Background: a digging chain's beam is a box with a solid bar sliding inside it. Top and bottom each need a member that closes the box and backs up a replaceable running strip.
- It fits between two side plates 48.2 mm apart and becomes one with them.
- The sliding bar's face is 25.4 mm from the beam's centreline and must not be touched.
- The running strip, 300 long and 23 wide, seats on the outer face, at most 34 mm from the centreline.
- Three M6 countersunk screws hold the strip, at 30, 150 and 270 mm from its inner end, on its middle. They reach 4.8 mm below the seat.
- The chain presses on the strip with up to 1,500 N when a stone is struck.
- Soil gets everywhere. Strips are changed in the field.
- Quantity: 80 a year.

The space between the sliding bar and the strip's highest seat is 8.6 mm. A 6.35 mm plate fits it, with 0.4 mm of air to the bar and room to spare above. It is also thick enough to hold the screws in its own threads, so no nuts are needed inside a closed box. They engage 4.8 mm and stop short of the far face, clear of the bar.

Strength is no problem. If only 50 mm of length carried the whole 1,500 N across the 48 mm span, the plate would see about 54 MPa.

So it is a plain rectangle of S355, 300 × 48.2 mm, laser-cut and welded between the sides. The three M6 holes are drilled and tapped on the centreline. It is the same either way up.

The part in OpenSCAD (millimetres):

```openscad
// Beam flange. x runs from its inner end; z = 0 is the face toward the sliding bar, 25.8 mm from the beam's centreline, and z points outward.

$fn = 96;
eps = 0.01;

HEAVY = 6.35;
DIG_PITCH = 42.01;
DIG_LINKS = 36;
DIG_TEETH = 10;
NOSE_TEETH = 8;
STUB_W = 47.625;
BEAM_PLAY = 0.6;
STRIP_FROM = 205;
STRIP_SHORT = 62;
STRIP_SCREWS = [30, 150, 270];

function wheel_r(pitch, n) = pitch / 2 / sin(180 / n);

function refine_span(pitch, n1, n2, links, span, steps) =
    steps == 0 ? span :
    let (a = asin((wheel_r(pitch, n1) - wheel_r(pitch, n2)) / span) / 180)
    refine_span(pitch, n1, n2, links,
        (links - n1 * (0.5 + a) - n2 * (0.5 - a)) * pitch / 2 / cos(180 * a),
        steps - 1);

// The distance between two chain wheels for a whole number of links.
function chain_span(pitch, n1, n2, links) =
    refine_span(pitch, n1, n2, links, links * pitch / 3, 20);

BOOM_L = chain_span(DIG_PITCH, DIG_TEETH, NOSE_TEETH, DIG_LINKS);
BEAM_GAP = STUB_W + BEAM_PLAY;
STRIP_L = round(BOOM_L - STRIP_SHORT - STRIP_FROM);

module flange() {
    difference() {
        translate([0, -BEAM_GAP / 2, 0])
            cube([STRIP_L, BEAM_GAP, HEAVY]);
        for (x = STRIP_SCREWS)
            translate([x, 0, -eps])
                cylinder(d = 6, h = HEAVY + 2 * eps);  // tapped M6
    }
}

flange();
```
